On the right side of a turntable's yoke, an encoder and two limit switches watch the tilt shaft, and this part holds them. Heights are outward from the bearing sleeve's face, angles from the top toward the front. The sleeve has a 138 mm bore and three M4 threads on a 149 mm circle, evenly spaced from 15°. The turning encoder hub is 40 mm across, and its ring, 75 mm across, lies at 1 to 11 mm. The read head sits on the plane of the sleeve's face, with two M3 threads 28 mm apart, 46.8 mm from the axis at 90°. The M8 x 1 switches stand at 54 mm radius, ±50°. Three leads pass at 55 mm radius, 160° to 200°, each in a slit grommet that takes a 14 mm hole and leaves 12 mm for the lead's plug. A cover of 136 mm bore closes it with six M4 on a 150 mm circle, evenly spaced from 45°. It rains outside. Forty a year.

The read head's gap to its ring is under a millimetre, so its seat must be square and central to the shaft. A disc turned from 6061 gets its spigot, seat and cover lip on one axis.

The spigot fills the sleeve's 138 mm bore, and the web inside it is 7 mm thick. That gives each M8 x 1 switch seven turns of thread, on which its sensing distance is set before a nut locks it. The centre hole is 44 mm, 2 mm clear of the turning hub.

Outside the sleeve a 6 mm rim, 166 mm across, takes three countersunk M4 screws. They lie flush, so the cover can seat over them on its own six threads. A lip 6 mm high centres the cover.

Both spigot and lip have a groove for 2 mm O-ring cord, squeezed by a quarter. The lip keeps 2.5 mm of wall behind its groove.

The model, in FreeCAD:

```python
"""Encoder carrier. Its z points outward, and z = 0 lies 9 mm inward of the sleeve's face; x is up, y to the front."""

import math
import FreeCAD as App
import Part
from FreeCAD import Vector

SIDES = (-1, 1)
CLEARANCE = {2: 2.4, 3: 3.4, 4: 4.5, 5: 5.5, 6: 6.6, 8: 9}  # ISO 273 medium
COUNTERSINK = 2.25  # x d, for ISO 10642
LEAD_IN = 0.5
WIDE_PILOT_PLAY = 0.1
CORD_GROOVE_W = 2.8
CORD_GROOVE_H = 1.5


def spaced(count, start=0):
    return [start + k * 360 / count for k in range(count)]


def around(radius, angles, z):
    """Places on a bolt circle."""
    return [Vector(radius * math.cos(math.radians(a)), radius * math.sin(math.radians(a)), z) for a in angles]


def groove_root(d):
    return d - 2 * CORD_GROOVE_H


def cord_groove(d, z):
    """The corners of a groove from its bottom upward, for a cord that seals in the bore d."""
    outside, root = d - WIDE_PILOT_PLAY, groove_root(d)
    low, high = z - CORD_GROOVE_W / 2, z + CORD_GROOVE_W / 2
    return [(outside, low, 0), (root, low, 0), (root, high, 0), (outside, high, 0)]


HEAD = (17, 36, 16)
HEAD_GAP = 0.8
HEAD_SCREW_Y = 14
SWITCH_D = 8
SLOW_ANGLE = 26
SWITCH_ANGLE = 40.5
SLEEVE_FLANGE = 9
SLEEVE_BORE = 138
LEAD_WAY_D = 14
LEAD_WAY_ANGLES = (160, 180, 200)
CARRIER_WAY_R = 55
CAP_CORD_Z = 5.5
COVER_CORD_Z = 18
EL_CARRIER_D = 166
EL_CARRIER_TOP = 15
COVER_BOLT_R = 75
EL_CARRIER_FOOT = 2
EL_CARRIER_BORE = 44
EL_CARRIER_ROOM = 128
EL_CARRIER_LIP = 21
EL_CARRIER_R = 74.5
COVER_BORE = 136
EL_SCALE_D = 75
EL_HEAD_X, EL_HEAD_ANGLE = EL_SCALE_D / 2 + HEAD_GAP + HEAD[0] / 2, 90
LIMIT_R = 54
VANE_LOBES = ((50, SLOW_ANGLE), (-50, SWITCH_ANGLE))  # each switch's angle, and the half angle of what it senses on the turning shaft; only the first is used here

# Corners of the half section: diameter, z, size of the chamfer
EL_CARRIER = [
    (SLEEVE_BORE - WIDE_PILOT_PLAY, EL_CARRIER_FOOT, LEAD_IN),
    *cord_groove(SLEEVE_BORE, CAP_CORD_Z),
    (SLEEVE_BORE - WIDE_PILOT_PLAY, SLEEVE_FLANGE, 0),
    (EL_CARRIER_D, SLEEVE_FLANGE, LEAD_IN),
    (EL_CARRIER_D, EL_CARRIER_TOP, 1),
    (COVER_BORE - WIDE_PILOT_PLAY, EL_CARRIER_TOP, 0),
    *cord_groove(COVER_BORE, COVER_CORD_Z),
    (COVER_BORE - WIDE_PILOT_PLAY, EL_CARRIER_LIP, LEAD_IN),
    (EL_CARRIER_ROOM, EL_CARRIER_LIP, LEAD_IN),
    (EL_CARRIER_ROOM, SLEEVE_FLANGE, 0),
    (EL_CARRIER_BORE, SLEEVE_FLANGE, LEAD_IN),
    (EL_CARRIER_BORE, EL_CARRIER_FOOT, LEAD_IN),
]
EL_CARRIER_T, EL_CARRIER_RIM = SLEEVE_FLANGE - EL_CARRIER_FOOT, EL_CARRIER_TOP - SLEEVE_FLANGE
COVER_BOLT_ANGLES = spaced(6, 45)


def drilled(size, depth, places):
    """A pattern of holes. Each place lies in a mouth."""
    return [Part.makeCylinder(size / 2, depth, p - Vector(0, 0, depth)) for p in places]


def countersunk(size, depth, places):
    """A pattern of countersunk screw holes. Each place lies in a mouth."""
    wide, drill = COUNTERSINK * size / 2, CLEARANCE[size] / 2
    sink = wide - drill
    shapes = []
    for p in places:
        cone = Part.makeCone(drill, wide, sink, p - Vector(0, 0, sink))
        shank = Part.makeCylinder(drill, depth - sink, p - Vector(0, 0, depth))
        shapes.append(cone.fuse(shank))
    return shapes


EL_CARRIER_SINKS = countersunk(4, EL_CARRIER_RIM, around(EL_CARRIER_R, spaced(3, 15), EL_CARRIER_TOP))
EL_CARRIER_COVER_TAPS = drilled(4, EL_CARRIER_RIM, around(COVER_BOLT_R, COVER_BOLT_ANGLES, EL_CARRIER_TOP))
head_turn = App.Rotation(Vector(0, 0, 1), EL_HEAD_ANGLE)
EL_CARRIER_HEAD_TAPS = drilled(3, EL_CARRIER_T, [head_turn.multVec(Vector(EL_HEAD_X, s * HEAD_SCREW_Y, SLEEVE_FLANGE)) for s in SIDES])
EL_CARRIER_LIMIT_TAPS = drilled(SWITCH_D, EL_CARRIER_T, around(LIMIT_R, [angle for angle, _ in VANE_LOBES], SLEEVE_FLANGE))
EL_CARRIER_LEAD_HOLES = drilled(LEAD_WAY_D, EL_CARRIER_T, around(CARRIER_WAY_R, LEAD_WAY_ANGLES, SLEEVE_FLANGE))
EL_CARRIER_HOLES = EL_CARRIER_SINKS + EL_CARRIER_COVER_TAPS + EL_CARRIER_HEAD_TAPS + EL_CARRIER_LIMIT_TAPS + EL_CARRIER_LEAD_HOLES


def half_section(corners):
    """The half section of a turned shape, x being the radius, with a lead-in on each outside corner."""
    points = [Vector(d / 2, 0, z) for d, z, _ in corners]
    outline = []
    for k, (_, _, size) in enumerate(corners):
        a, b, c = points[k - 1], points[k], points[(k + 1) % len(points)]
        if size:
            outline += [b + (a - b).normalize() * size, b + (c - b).normalize() * size]
        else:
            outline.append(b)
    return Part.Face(Part.makePolygon(outline + outline[:1]))


def turn(corners):
    """Revolves the half section of a turned shape."""
    return half_section(corners).revolve(Vector(0, 0, 0), Vector(0, 0, 1), 360)


carrier = turn(EL_CARRIER)
carrier = carrier.cut(EL_CARRIER_HOLES)

result = carrier
Part.show(result)
```
